- What it does: one half of a grease-filled case round a drive chain. It keeps dirt out and the chain from jumping. The other half meets it on the plane through both shafts.
- Datum: sprocket axis, x toward the pinion, y into this half, z outboard from the chain's middle.
- Chain: 6.35 pitch, 5.4 high, 8 wide, 3.3 rollers. Wheels: 24 teeth with a 41 mm hub at x = 0; 16 teeth with a 25 mm hub at x = 126.65. Tips stand 1.5 mm above the pitch circles.
- A tensioning block, 24 (x) × 16 (y) × 11 (z), lies at x = 72, back at y = 27.6, z from -15.5 to -4.5. Its shoe, 5 mm thick, reaches over the strand to z = 4. It slides 16 mm toward y = 0.
- M3 screws: one from outboard at (110.6, 9.25), from a face at z = 10; one along y at x = 30, z = -10, into the other half.
- Room: z = 7 within 57 mm of the sprocket axis; z = -7 within 25 mm of the pinion axis.
- 300 a year; mud, -20 to +50 °C.

A thin shell that follows a chain, with a side box for the tensioner, would draw straight out of a mould toward the joint, but the boss bored from outboard would need a slide. At 300 a year I print it in PA12 powder, which also stands grease.

The wall must guide the chain as well as cover it. A roller clears a tooth after lifting 1.5 + 1.65 = 3.15 mm, so I leave only 1.3 mm over the side plates. Beside the chain there is 0.5 mm. With walls of 1.5 mm the shell reaches 6 mm either way, 1 mm inside the room at ring and arm.

The half-round openings clear each hub by 0.4 mm. That gap holds grease but is no full seal.

The tensioner's box grows out of the inboard side with 0.3 mm of play. It is open toward the other half, so the block can slide on across the joint.

A boss rises to z = 10 and takes a melted-in M3 insert for the outboard screw. A lug 5 mm thick has a plain hole for the joint screw. Silicone seals the joint.

The part in CadQuery (millimetres):

```python
"""Chain case lid."""

from math import asin, cos, degrees, dist, pi, radians, sin
import cadquery as cq

CLEAR = {2: 2.4, 2.5: 2.9, 3: 3.4, 4: 4.5, 5: 5.5, 6: 6.6}
INSERT_L = {3: 5, 4: 6, 5: 7}
SPROCKET = (0, 165)
DRIVE = (126.4, 157)                 # the pinion's axis; like SPROCKET a place on the robot, and only their distance is used here: 0.1 short of a taut chain of 60 links
HUB_D = 41
CHAIN_X = 258
CHAIN_PITCH = 6.35
WHEEL_TEETH = 24
PINION_TEETH = 16
PINION_HUB = 25
CHAIN_H, CHAIN_W = 5.4, 8                                            # over the side plates and the pins
CASE_ROOM, CASE_WALL, CASE_GAP = (1.3, 0.5), 1.5, 0.4                # round and beside the chain, which must lift 3 to jump; at the hubs
CASE_LUG, CASE_LUG_T = (30, -10), 5
SLIPPER_AT, SLIPPER, SLIPPER_SHOE = 72, (24, 16, 11), (40, 5)        # from the sprocket; its block; radius and thickness of its shoe
SLIPPER_PLAY = 0.3
OUTER_X = 275
HOLDER_T = 7
HOLDER_BOLTS = 37


def swung(point, angle, about=(0, 0)):
    """A point given from a centre, turned about it by an angle in degrees."""
    c, s = cos(radians(angle)), sin(radians(angle))
    return about[0] + point[0] * c - point[1] * s, about[1] + point[0] * s + point[1] * c


CENTRES = dist(SPROCKET, DRIVE)


def chain_radius(teeth):
    return CHAIN_PITCH / 2 / sin(pi / teeth)


def chain_half(grow, beside):
    """The +y half of the chain's pitch line, grown and extruded. The sprocket's axis is at the origin, the drive shaft on +x."""
    wheel, pinion = chain_radius(WHEEL_TEETH) + grow, chain_radius(PINION_TEETH) + grow
    lean = 90 - degrees(asin((wheel - pinion) / CENTRES))
    drive = (CENTRES, 0)
    return (
        cq.Workplane("XY")
        .moveTo(-wheel, 0)
        .threePointArc(swung((wheel, 0), (180 + lean) / 2), swung((wheel, 0), lean))
        .lineTo(*swung((pinion, 0), lean, drive))
        .threePointArc(swung((pinion, 0), lean / 2, drive), (CENTRES + pinion, 0))
        .close()
        .extrude(beside, both=True)
    )


SLIPPER_FACE = chain_radius(WHEEL_TEETH) + (chain_radius(PINION_TEETH) - chain_radius(WHEEL_TEETH)) * SLIPPER_AT / CENTRES + CHAIN_H / 2 + 0.15
SLIPPER_BACK, SLIPPER_Z = SLIPPER_FACE + SLIPPER_SHOE[1], -CHAIN_W / 2 - CASE_ROOM[1] - SLIPPER[2] / 2


def slipper_way(wall):
    """The box in the case in which the slipper slides."""
    grow, outer = SLIPPER_PLAY + wall, CHAIN_W / 2 + CASE_ROOM[1] + wall
    bottom = SLIPPER_Z - SLIPPER[2] / 2 - grow
    return (
        cq.Workplane("XY", origin=(SLIPPER_AT, 0, bottom))
        .box(SLIPPER[0] + 2 * grow, SLIPPER_BACK + grow, outer - bottom, centered=(True, False, False))
    )


around, beside = CHAIN_H / 2 + CASE_ROOM[0], CHAIN_W / 2 + CASE_ROOM[1]

case = (
    chain_half(around + CASE_WALL, beside + CASE_WALL)
    .union(slipper_way(CASE_WALL))
    .cut(chain_half(around, beside))
    .cut(slipper_way(0))
)
for x, d in ((0, HUB_D), (CENTRES, PINION_HUB)):
    case = case.cut(cq.Workplane("XY", origin=(x, 0, 0)).circle(d / 2 + CASE_GAP).extrude(CHAIN_W, both=True))

# a screw of the holder toward the sprocket passes on into the chain case
boss_z = OUTER_X - HOLDER_T - CHAIN_X
boss = cq.Workplane("XY", origin=(*swung((HOLDER_BOLTS / 2, 0), 150, (CENTRES, 0)), boss_z))
case = case.union(boss.circle(3.8).extrude(beside - boss_z))
case = case.cut(boss.circle((3 + 1) / 2).extrude(-(INSERT_L[3] + 1.5)))

lug = (
    cq.Workplane("XY", origin=(CASE_LUG[0], CASE_LUG_T / 2, CASE_LUG[1]))
    .box(8, CASE_LUG_T, -2 * (CASE_LUG[1] + beside + CASE_WALL))
)
lug_hole = cq.Workplane("XZ", origin=(CASE_LUG[0], 0, CASE_LUG[1])).circle(CLEAR[3] / 2).extrude(-CASE_LUG_T)
case = case.union(lug).cut(lug_hole)

result = case
```
